This part slows a toy's clockwork: an escape wheel must push it to and fro to get each tooth past. Datum: its pivot; Y to the rear, Z up.

- Its axle has a knurled 2.4 mm seat.
- The wheel's axis is at Z −9.0. The wheel has ten pointed teeth, 4.4 mm in radius at the tips and 3.45 mm at the roots, and is 0.46 mm thick. It pushes with up to 0.4 N.
- More inertia means a longer run, so use the room there is.
- In the way are a fixed 2.6 mm rod at Y 1.85, Z 8.09, a 2.5 mm pillar at Y −3.55, Z 3.09 and a 2.6 mm shaft at Y 7.85, Z −1.41.
- The deck is at Z 13.9. A sloping wall passes 6.1 mm in front of the rod's axis.
- Axle and wheel each float 0.1 mm endwise to either side, 0.2 mm in all.
- 50,000 a year, for dry rooms.

Inertia grows with the square of the distance, so the weight belongs far from the pivot, and the best room is just where the fixed rod stands. The weight is therefore a ring round the rod, 9.6 mm outside and 4.8 mm inside, 8.3 mm from the pivot. At a swing of 4.5° it moves 0.65 mm, against 1.1 mm of air round the rod. About 1 mm is left below the deck.

Below the pivot, two pallets reach into the wheel's tooth circle. They stand 126° apart round the wheel, three and a half teeth, so one is pushed out as the other swings in. The pallets' corners have 0.25 mm radii.

Steel DC01, 0.91 mm thick, gives weight and is twice as thick as the wheel, so end play hardly uncovers the teeth. The ring alone weighs about 0.4 g. One stamping makes pallets, arm and weight together. The 2.36 mm bore presses on the seat. Zinc protects it.

CAD program (FreeCAD, mm):

```python
"""Rocker. An anchor whose two pallets span three and a half teeth. Its weight is a ring that swings clear round the guide rod.
Drawn flat about the pivot: X here is the brief's Y, to the rear, and Y here is its Z, up."""

import math

import FreeCAD as App
import Part
from FreeCAD import Vector


def polar_point(radius, angle):
    return Vector(radius * math.cos(math.radians(angle)), radius * math.sin(math.radians(angle)), 0)


GRIP = 0.04
MODULE = 0.3
PINION = 8
CRANK_TEETH = 40
CLOSER = 0.05  # the centres stand this much short; under load the pivots' play opens them
CRANK = Vector(-5, 24, 0)
WHEEL_SEAT = 2.4
ESCAPE = CRANK + polar_point(MODULE * (CRANK_TEETH + PINION) / 2 - CLOSER, 105)
ROCKER_T = 0.91
BOB_R = 4.8
ROCKER = ESCAPE + Vector(0, 9, 0)
GUIDE, GUIDE_D = CRANK + Vector(0, 24, 0), 2.6

on_wheel = [ESCAPE - ROCKER + polar_point(r, angle) for r, angle in ((5.1, 60), (5.3, 39), (4, 27), (5.4, 15))]
half = [*on_wheel, Vector(5.8, -6, 0), Vector(5.8, -2.5, 0), Vector(2, 1.6, 0)]
bob = GUIDE - ROCKER

outline = [*half, *[Vector(-p.x, p.y, 0) for p in half[::-1]], Vector(0, -3.6, 0)]
anchor = Part.Face(Part.makePolygon([*outline, outline[0]])).extrude(Vector(0, 0, ROCKER_T))
anchor = anchor.makeFillet(0.25, [e for e in anchor.Edges if e.BoundBox.ZLength > ROCKER_T / 2])

arm = Part.makeBox(bob.Length, 4.6, ROCKER_T, Vector(0, -4.6 / 2, 0))
arm.rotate(Vector(0, 0, 0), Vector(0, 0, 1), math.degrees(math.atan2(bob.y, bob.x)))
weight = Part.makeCylinder(BOB_R, ROCKER_T, bob)
guide_hole = Part.makeCylinder(GUIDE_D / 2 + 1.1, ROCKER_T, bob)
seat = Part.makeCylinder((WHEEL_SEAT - GRIP) / 2, ROCKER_T)

result = anchor.fuse(arm).fuse(weight).cut(guide_hole).cut(seat).removeSplitter()
Part.show(result)
```
